In a delivery robot's lift, four bearing stands slide on a 6 mm aluminium chassis tray to tighten two roller chains, and each stand needs an abutment beside it, 800 a year in all. The abutment carries an M6 x 35 hexagon screw parallel to the tray and 11 mm above it; the screw's tip bears on the end of the stand's foot, 17 mm from the abutment's middle and adjustable by 1.5 mm either way, and a 5.2 mm lock nut seats on the opposite side. If the stand's own screws slip, the chain pushes back with about 1 kN.

The screw pushes 11 mm above the tray, so the lug has to resist 1 kN x 11 mm = 11 N m at its foot. A piece 12 mm long in the screw's direction and 20 wide sees 23 MPa there, which aluminium stands even when softened by welding. I choose 6061, because it welds straight on to the aluminium tray and needs no holes through it.

The 12 mm length also gives the M6 thread two diameters of engagement. At 20 mm high, the lug keeps 6 mm of metal over the thread. From its middle to the foot's end are 17 mm, so 11 stay free for the screw's tip.

It is a plain length of flat bar, sawn off. The thread is drilled and cut before welding, because afterwards its axis lies only 11 mm above the tray, too low for a drill's chuck. A steel screw turned into it during welding keeps the spatter out. The lug stands flat on the tray, and that holds the height well enough for a screw that only bears on the foot's end.

The model, in CadQuery:

```python
"""Jack lug. Welded on the tray beside a bearing stand, and tapped for the screw that pushes it."""

import cadquery as cq

JACK_RISE = 11
JACK_LUG = (12, 20, 20)

lug = (
    cq.Workplane("XY")
    .box(*JACK_LUG, centered=(True, True, False))
    .cut(
        cq.Workplane("YZ", origin=(-JACK_LUG[0] / 2, 0, JACK_RISE))
        .circle(6 / 2)
        .extrude(JACK_LUG[0])
    )
)

result = lug
```
